- Shuts the pocket in which a toothed belt runs round its pulley. It comes off when the belt is changed.
- The pulley block's open face is 110 x 90 mm. Datum: its centre, with x along the belt.
- The pocket is 40 mm wide (y ±20 mm) and runs from the edge at x -55 to x 31 mm.
- M4 threads, 8 mm deep, at (0, ±32) mm.
- The pulley's flanges turn 5.3 mm below the face.
- Load: a hand leaning on it, 100 N. It must not touch the pulley.
- Clean indoor air.
- 40 a year.

A hand's push over the 40 mm pocket sets the stiffness. Taking 86 mm of 2 mm sheet as a simple beam, I = 57 mm⁴ and 100 N bends it by 100 x 40³/(48 x 70 000 x 57) = 0.03 mm. The pulley is 5.3 mm away, so 2 mm of 5052 is ample.

The lid is 108 x 88 mm, 1 mm inside the block's edge all round. The 4.5 mm holes let it shift by a quarter of a millimetre, and it still doesn't overhang.

Two screws on the middle line hold it, so it is off in seconds and can go on either way round. It is a flat laser-cut blank, tumbled to take the sharpness off its edges. The corners have a 2 mm radius.

The part in build123d (millimetres):

```python
"""Pulley lid. With it off, the belt is led round the pulley by hand."""

from build123d import *

WIDE = 90
CORNER_R = 2
CLEAR = {3: 3.4, 4: 4.5, 5: 5.5, 6: 6.6, 8: 9}  # ISO 273
SHEET = 2
BLOCK_L = 110
POCKET_LID_SCREWS = 32


def circles(d, points):
    with Locations(*points):
        Circle(d / 2, mode=Mode.SUBTRACT)


with BuildPart() as part:
    with BuildSketch():
        RectangleRounded(BLOCK_L - SHEET, WIDE - SHEET, CORNER_R)
        circles(CLEAR[4], [(0, -POCKET_LID_SCREWS), (0, POCKET_LID_SCREWS)])
    extrude(amount=SHEET)

result = part.part
```
